This shelf in a wafer lift carries the lead screw's thrust bearings and the belt motor. Datum: screw axis, shelf top; x right, y forward, seen from above.
- Two 698 bearings (8 × 19 × 6 mm), stacked, their top 1 mm down. A retainer with three M3 screws on a 26 mm circle holds them. The screw's collar below is 11 mm. Thrust: 320 N at most.
- Motor, 40 mm across, hanging at (-50.5, 0), adjustable 1.5 mm either way in x, fitted from the front. Its plate has M4 screws at (-63.5, -30) and (-37.5, -30).
- M4 edge screws, 8 mm down: back plate (y -74.5) at x -66 and 20.5; guide wall (x 39.65) at y -39 and 16; cover (y 28.5) at x 1.5.
- Cover's side: x -75.1.
- M5 stop bolt at (20, 8).
- Cable bush, 19 mm, for 12.7 mm plate, at (-53.5, -56).
- Yearly: 100.

The bearings set the thickness. Two of them, 1 mm below the top, need a seat 13 mm deep, and 3 mm is left under it as a shoulder: 16 mm in all. A 16.5 mm bore through the shoulder clears the screw's collar and leaves a ledge 1.25 mm wide under the outer ring. The thrust of 320 N alone puts 320 / 70 mm² = 4.6 MPa on the ledge. The retainer adds far more: its three M3 screws, at 0.6 N m, press with about 0.6 / (0.2 × 0.003) = 1000 N each. Together that is 3.3 kN / 70 mm² = 47 MPa, against a yield of about 270 MPa.

I mill the shelf from aluminium 6061-T6 and anodise it; the bearing seat and the edges that locate the shelf are then cut square to each other.

The left front corner is open, so the motor slides in from the front. The cut-out stands 2 mm off the motor. Moving the motor 1.5 mm towards the screw to slacken the belt still leaves 0.5 mm.

The cable bush grips 12.7 mm of plate, so a 23 mm recess, 3.3 mm deep, thins the shelf from below and gives its barbs room. The edge threads lie at mid-thickness, where a 16 mm plate leaves 6 mm above and below an M4.

The part in FreeCAD (millimetres):

```python
"""Drive shelf.

z = 0 is its underside, and the screw's axis stands at x = -1.5, y = 84.
"""

import math
import FreeCAD as App
import Part
from FreeCAD import Vector

UP = Vector(0, 0, 1)
DOWN = Vector(0, 0, -1)
RIGHT = Vector(1, 0, 0)
BACK = Vector(0, -1, 0)
FRONT = Vector(0, 1, 0)
PITCH = {3: 0.5, 4: 0.7, 5: 0.8, 6: 1, 8: 1.25}
LEAD_IN = 0.5
WIDTH = 152.4
DEPTH = 112.5
STOCK, BACK_T = 12.7, 9.5
AXIS_X = -1.5  # of the lift and of the lead screw
AXIS_Y = 52
WALL_X = 44.5
WALL_IN = WALL_X - STOCK / 2
LONG_THREAD, SHORT_THREAD, COVER_THREAD = 13, 10, 8  # M4 in the plates' edges
M3_THREAD = 8
SHELF_Z, SHELF_SCREW_X = 268.5, (-67.5, 19)
SHELF_T, SHELF_END_Y = 16, (45, 100)
SHELF_TOP = SHELF_Z + SHELF_T / 2
STOP_AT = (18.5, 92)
SCREW_OFFSET = 32
SCREW_Y = AXIS_Y + SCREW_OFFSET
THRUST_BEARING = (8, 19, 6)
THRUST_TOP = SHELF_TOP - 1
THRUST_Z = THRUST_TOP - 2 * THRUST_BEARING[2]
RETAINER_PCD = 26
SHOULDER_BORE = 16.5
CENTRES = 50.5
MOTOR_X = AXIS_X - CENTRES
MOTOR_D = 40
NOTCH = MOTOR_D / 2 + 2
MOTOR_SLOTS = [(-13, -30), (13, -30)]
TENSION_THREAD = 9
CABLE_HOLE = 19
SHELF_CABLE_AT = (-55, 28)
BARB_ROOM = 23  # under the shelf, for the cable bush's barbs


def circle_of(pcd, count, start=0, centre=(0, 0)):
    turns = [math.radians(start + k * 360 / count) for k in range(count)]
    return [(centre[0] + pcd / 2 * math.cos(t), centre[1] + pcd / 2 * math.sin(t)) for t in turns]


def holes(points, out, d, depth, pointed=False):
    """Holes into the face that looks along out; pointed ones end in the drill's cone."""
    tools = []
    for p in points:
        tools.append(Part.makeCylinder(d / 2, depth, p, -out))
        if pointed:
            tools.append(Part.makeCone(d / 2, 0, 0.3 * d, p - out * depth, -out))
    return tools


def tapped(points, out, d, depth):
    """Blind threads, drilled three pitches deeper."""
    return (holes(points, out, d, depth)
            + holes(points, out, d - PITCH[d], depth + 3 * PITCH[d], pointed=True))


def seats(points, out, d, depth):
    """Bores with a lead-in at the mouth."""
    return (holes(points, out, d, depth)
            + [Part.makeCone(d / 2 + LEAD_IN, d / 2, LEAD_IN, p, -out) for p in points])


RETAINER_HOLES = circle_of(RETAINER_PCD, 3, 30)

# Carries the screw's thrust bearings and, over an open corner, the motor
shelf = Part.makeBox(WALL_IN + WIDTH / 2, DEPTH - BACK_T, SHELF_T, Vector(-WIDTH / 2, BACK_T, 0))
corner = Part.makeBox(4 * NOTCH, 4 * NOTCH, SHELF_T,
                      Vector(MOTOR_X - 3 * NOTCH, SCREW_Y - NOTCH, 0))
corner = corner.makeFillet(MOTOR_D / 2, [e for e in corner.Edges if e.BoundBox.ZLength > SHELF_T / 2])
shelf = shelf.cut(corner)

screw = Vector(AXIS_X, SCREW_Y, SHELF_T)
motor = Vector(MOTOR_X, SCREW_Y, SHELF_T)
tools = seats([screw], UP, THRUST_BEARING[1], SHELF_TOP - THRUST_Z)
tools += holes([screw], UP, SHOULDER_BORE, SHELF_T)
tools += tapped([screw + Vector(x, y, 0) for x, y in RETAINER_HOLES], UP, 3, M3_THREAD)
tools += tapped([motor + Vector(x, y, 0) for x, y in MOTOR_SLOTS], UP, 4, TENSION_THREAD)
tools += holes([Vector(*STOP_AT, SHELF_T)], UP, 5, SHELF_T)
tools += seats([Vector(*SHELF_CABLE_AT, SHELF_T)], UP, CABLE_HOLE, SHELF_T)
tools += holes([Vector(*SHELF_CABLE_AT, 0)], DOWN, BARB_ROOM, SHELF_T - STOCK)
tools += tapped([Vector(x, BACK_T, SHELF_T / 2) for x in SHELF_SCREW_X], BACK, 4, LONG_THREAD)
tools += tapped([Vector(WALL_IN, y, SHELF_T / 2) for y in SHELF_END_Y], RIGHT, 4, SHORT_THREAD)
tools += tapped([Vector(0, DEPTH, SHELF_T / 2)], FRONT, 4, COVER_THREAD)
for tool in tools:
    shelf = shelf.cut(tool)

result = shelf.removeSplitter()
Part.show(result)
```
